We need a lid for the underside of a robot's cast foot. It keeps mist and chips off the wiring, to IP54, and comes off when the supply socket is serviced. It carries no load but the squeeze of its seal.

All sizes are about the foot's axis. The lid lies in a round seat of Ø158, 4 mm deep, around an opening of Ø136. An O-ring, 139 mm inside with a 1.5 mm cord, lies in a groove 1.15 mm deep in the seat's floor and needs a flat face against it. Outside it are eight M3 threads on Ø148, the first at 22.5°. The foot stands flat on a steel pedestal, so nothing may stand proud of the seat. Quantity: 800 a year.

A flat disc does all of this, so it is laser-cut from 5052-H32 sheet with no further machining. The groove is in the foot, and the sheet's own surface is the sealing face.

The seat's 4 mm depth settles the thickness. A low button head for M3 is 1.65 mm high, so on 2 mm sheet the stack is 3.65 mm and stays 0.35 mm below the foot. With 3 mm sheet the heads would hold the robot off its pedestal.

The disc is Ø157, which leaves 0.5 mm all round in the seat. Eight 3.4 mm holes stand on Ø148. Their inner edges lie at Ø144.6, outside the O-ring's groove, which ends at Ø143, so the screws need no seals of their own. The cut edges are tumbled.

CAD program (build123d, mm):

```python
"""Base cover."""

from collections import namedtuple
from math import cos, radians, sin, tan
from build123d import *

PITCH = {2: 0.4, 2.5: 0.45, 3: 0.5, 4: 0.7, 5: 0.8, 6: 1}
CLEARANCE = {2: 2.4, 2.5: 2.9, 3: 3.4, 4: 4.5, 5: 5.5, 6: 6.6, 8: 9}
DRILL_POINT = 140
Bolts = namedtuple("Bolts", "size circle count length grip")  # grip: how far a screw enters its thread
COVER_SEAT = 158
COVER_THICK = 2
COVER_BOLTS = Bolts(3, 148, 8, 8, 6)
COVER_D = COVER_SEAT - 1


def polar(circle, count, first=0):
    """Points evenly spaced on a circle of that diameter."""
    return [(circle / 2 * cos(a), circle / 2 * sin(a)) for a in (radians(first + 360 * k / count) for k in range(count))]


def level(z, way=1):
    """A face at height z that looks up or down."""
    return Plane((0, 0, z), (1, 0, 0), (0, 0, way))


Holes = namedtuple("Holes", "kind d depth face spots through pitch sink", defaults=(False, None, None))


def cleared(bolts, face, first, depth):
    return Holes("drill", CLEARANCE[bolts.size], depth, face, polar(bolts.circle, bolts.count, first), True)


def pilot_hole(holes):
    """Diameter and depth of the drill, which goes ahead of a tap or reamer."""
    if holes.kind in ("drill", "flat"):
        return holes.d, holes.depth
    if holes.kind == "ream":
        return holes.d - 0.2, holes.depth + 0.6
    pitch = holes.pitch or PITCH[holes.d]
    return holes.d - pitch, holes.depth + 1.6 * pitch


def cut_holes(*groups):
    """Cuts groups of holes into the part that is being built; blind ones end in the drill's point."""
    for holes in groups:
        shape = [(0, 0), (holes.d, 0), (holes.d, -holes.depth), (0, -holes.depth)]
        if holes.kind != "flat" and not holes.through:
            d, depth = pilot_hole(holes)
            shape[3:] = [(d, -holes.depth), (d, -depth)] * (d < holes.d) + [(0, -depth - d / 2 / tan(radians(DRILL_POINT / 2)))]
        if holes.sink:
            shape[1:2] = [(holes.sink, 0), (holes.d, (holes.d - holes.sink) / 2)]
        tool = Solid.revolve(Face(Wire.make_polygon([(d / 2, 0, z) for d, z in shape])), 360, Axis.Z)
        add([holes.face * Pos(x, y) * tool for x, y in holes.spots], mode=Mode.SUBTRACT)


def base_cover_holes():
    return [cleared(COVER_BOLTS, level(COVER_THICK), -22.5, COVER_THICK)]


with BuildPart() as part:
    Cylinder(COVER_D / 2, COVER_THICK, align=(Align.CENTER, Align.CENTER, Align.MIN))
    cut_holes(*base_cover_holes())

result = part.part
```
